Two hooks press an arm port's inner door on its seal, and one upright shaft must turn both together through 90 degrees. From the port's centre, the hooks sit 45 mm above and below, with 8.05 mm bores and 3 mm cross pins; bearings with 8.2 mm bores reach from 70 to 90 mm above and below; and an 8 mm clamp coupling reaches from 140 to 175 mm below, with the drive shaft's end inside it at 159 mm. The shaft is pushed up from below, through an 8 mm seal in the chamber floor and then through all these parts; each hook bears 35 N, the drive gives up to 3 N·m, the gas is damp, at 37 °C, surfaces are wiped with dilute bleach, and 200 shafts are needed a year.

Since the shaft has to slide through seal, coupling, hooks and bearings from one end, it can have no shoulder. I saw it from 8 mm ground bar and use the ground surface as it comes. Stainless steel 316 stands up to damp and dilute bleach.

It is 249 mm long. The lower end stops 2 mm above the drive shaft and gives the coupling 17 mm to grip; the upper end stands 2 mm out of the top bearing. The floor seal's lip is 7.6 mm wide at rest, so a square end would catch it by 0.2 mm all round and could cut it on the way up. The upper end therefore tapers from 8 to 6.6 mm over its last 1.5 mm, which leaves 0.5 mm of full shaft above the bearing.

Sharp rims on the cross holes could cut the lip too, so each mouth has a 90-degree countersink, 4 mm across and 0.5 mm deep. The round shaft falls away by 0.3 mm at the hole's sides, and a countersink no deeper than that would leave the rim sharp there. The edges of taper and countersinks are then rounded by about 0.2 mm and polished, and the lower end is deburred.

Two 3 mm holes, 112 and 202 mm from the lower end, are reamed in the same direction, so that both hooks reach the door together. They are also the weakest sections. At the drive's 3 N·m the nominal shear there is 3,000 / (π x 8³ / 16 - 3 x 8² / 6) = 44 MPa, which 316 bears easily.

CAD program (OpenSCAD, mm):

```openscad
// Latch shaft, upright as fitted. z = 0 is its lower end, 157 mm below the port's centre.
// PORT_Z and SHAFT_Z are the heights of the port's centre and of that end above the trolley's top, on which the chamber stands.

$fn = 96;

PORT_Z = 216;
SHAFT_D = 8;
SHAFT_Z = 59;
SHAFT_L = 249;
TAPER_D = 6.6;  // the upper end leads through the floor seal's lip
TAPER_L = 1.5;
SINK_D = 4;  // countersinks of the cross holes, which pass the lip too
ENGAGER_Y = 45;
SIDES = [-1, 1];

difference() {
    union() {
        cylinder(d = SHAFT_D, h = SHAFT_L - TAPER_L);
        translate([0, 0, SHAFT_L - TAPER_L])
            cylinder(d1 = SHAFT_D, d2 = TAPER_D, h = TAPER_L);
    }
    for (s = SIDES)
        translate([0, 0, PORT_Z - SHAFT_Z + s * ENGAGER_Y]) {
            rotate([90, 0, 0])
                cylinder(d = 3, h = 2 * SHAFT_D, center = true);
            // A 90-degree cone at each mouth; its edges are rounded and polished by hand
            for (way = SIDES)
                rotate([90 * way, 0, 0])
                    translate([0, 0, (SHAFT_D - SINK_D) / 2])
                        cylinder(d1 = 0, d2 = 2 * SINK_D, h = SINK_D);
        }
}
```
